Torque of 1.8 N m leaves a small stepper motor through this piece, which also carries the rotor and stands out at both ends of the 76 mm body. Measured rearward from the mounting face, two bearings (8 mm bore, 7 mm wide) have their inner sides at 7.5 and 66.25 mm, and the rotor, a pile of steel sheets bored 10.02 mm with axially magnetised rings between them, lies from 13.5 to 61.5 mm and must not have its magnets shorted. Couplings and handwheels with 8 mm bores and two set screws at 90° go on the ends, which need at least 18 mm in front and 12 mm behind; a belt pulls 75 N sideways 20 mm ahead of the face, thrust is 15 N, and 100,000 shafts are needed a year.

Ordinary steel would short the magnets, so the shaft is non-magnetic 303 stainless, which also turns well. Starting from 10 mm bright bar, only the ends need turning down: the body already slides through the 10.02 mm sheets. A straight knurl, 10.1 mm over its crests and 48 mm long, bites into them and carries the torque.

Shoulders 58.75 mm apart set the bearings' distance without spacers. Behind each journal an undercut lets the ring sit flat. It is also the weakest loaded section: with the belt load, 1,700 N mm on 7.6 mm diameter gives 40 MPa of bending, and the torque adds 21 MPa of shear.

The journals are ground to 8 mm, and the ends beyond them to 7.99 mm, so bearings and couplings slide over the ends freely. The shaft stands out 21 mm in front and 15 mm behind. Each end has two flats at 90°, 10 mm long and 0.5 mm deep, so set-screw burrs don't jam a coupling.

The part in CadQuery (millimetres):

```python
"""Shaft, standing on its rear tip: z runs forward, and the motor's mounting face is at z = 91."""

from math import radians, tan
import cadquery as cq

LENGTH = 76
CAP = 11  # each end cap of the motor, from its outer face to the stator's stack of sheets
REAR_Y = LENGTH - CAP
SHEET = 0.5
CORE_DRAFT = 3
SPIGOT_H = 1.8
FRONT_SEAT = 10.5
REAR_SEAT = 9
BEARING_W = 7
BEARING_SLACK = 0.25  # both bearings' mean width under size (ISO 492) and end play, which widen the room of the wave washer behind the rear bearing
WAVE_WORK = 1
WAVE_ROOM = WAVE_WORK - BEARING_SLACK
FRONT_BEARING_Y = CAP - FRONT_SEAT
REAR_BEARING_Y = REAR_Y + REAR_SEAT - WAVE_ROOM - BEARING_W
MAGNET_H = 2
SEGMENT_SHEETS = 22
SEGMENT = SEGMENT_SHEETS * SHEET
ROTOR, ROTOR_Y = 4 * SEGMENT + 2 * MAGNET_H, CAP + SPIGOT_H + 0.7
SHAFT_D, SHAFT_FRONT, SHAFT_CHAMFER = 8, 21, 0.5
FLAT_LENGTH = 10
FLAT_DEPTH = 0.5
SHAFT_REAR, CENTRE_D = 15, 2.5  # the rear end and its centre hole
SHAFT_LENGTH = SHAFT_FRONT + LENGTH + SHAFT_REAR
END_D = SHAFT_D - 0.01  # within the 8 +0/-0.013 of a coupling's seat; the bearings slide over it onto their journals
BODY_D, LEAD_IN, LEAD_IN_L = 10, 0.2, 0.8  # between the bearings
KNURL_D = 10.1
UNDERCUT_L, UNDERCUT_DEPTH, UNDERCUT_R = 1.5, 0.2, 0.4  # at each bearing's shoulder
REAR_SHOULDER, FRONT_SHOULDER = (LENGTH + SHAFT_REAR - y for y in (REAR_BEARING_Y, FRONT_BEARING_Y + BEARING_W))
KNURL_FROM = LENGTH + SHAFT_REAR - ROTOR_Y - ROTOR


def slope(depth, angle=CORE_DRAFT):
    return depth * tan(radians(angle))


def shaft_end(length):
    """Radius, and distance from the tip: chamfer, coupling's seat, journal, undercut, shoulder and lead-in."""
    end, journal, body = END_D / 2, SHAFT_D / 2, BODY_D / 2
    neck, ramp = journal - UNDERCUT_DEPTH, length - UNDERCUT_L
    return [(end - SHAFT_CHAMFER, 0), (end, SHAFT_CHAMFER), (end, length - BEARING_W - SHAFT_CHAMFER), (journal, length - BEARING_W),
            (journal, ramp), (neck, ramp + UNDERCUT_L / 2), (neck, length), (body - LEAD_IN, length), (body, length + LEAD_IN_L)]


front = [(r, SHAFT_LENGTH - z) for r, z in reversed(shaft_end(SHAFT_LENGTH - FRONT_SHOULDER))]
knurl = [(BODY_D / 2, KNURL_FROM - LEAD_IN_L), (KNURL_D / 2, KNURL_FROM),
         (KNURL_D / 2, KNURL_FROM + ROTOR), (BODY_D / 2, KNURL_FROM + ROTOR + LEAD_IN_L)]
section = [(0, slope(CENTRE_D / 2, 60)), (CENTRE_D / 2, 0), *shaft_end(REAR_SHOULDER), *knurl, *front, (0, SHAFT_LENGTH)]

shaft = (
    cq.Workplane("XZ")
    .polyline(section)
    .close()
    .revolve(360, (0, 0, 0), (0, 1, 0))
    .edges("%CIRCLE")
    .filter(lambda e: e.radius() < SHAFT_D / 2
            and min(abs(e.Center().z - z) for z in (REAR_SHOULDER, FRONT_SHOULDER)) < 0.01)
    .fillet(UNDERCUT_R)
)

flats = (
    cq.Workplane("XY")
    .pushPoints([(SHAFT_D - FLAT_DEPTH, 0), (0, SHAFT_D - FLAT_DEPTH)])
    .box(SHAFT_D, SHAFT_D, FLAT_LENGTH, centered=(True, True, False))
)

result = shaft.cut(flats).cut(flats.translate((0, 0, SHAFT_LENGTH - FLAT_LENGTH)))
```
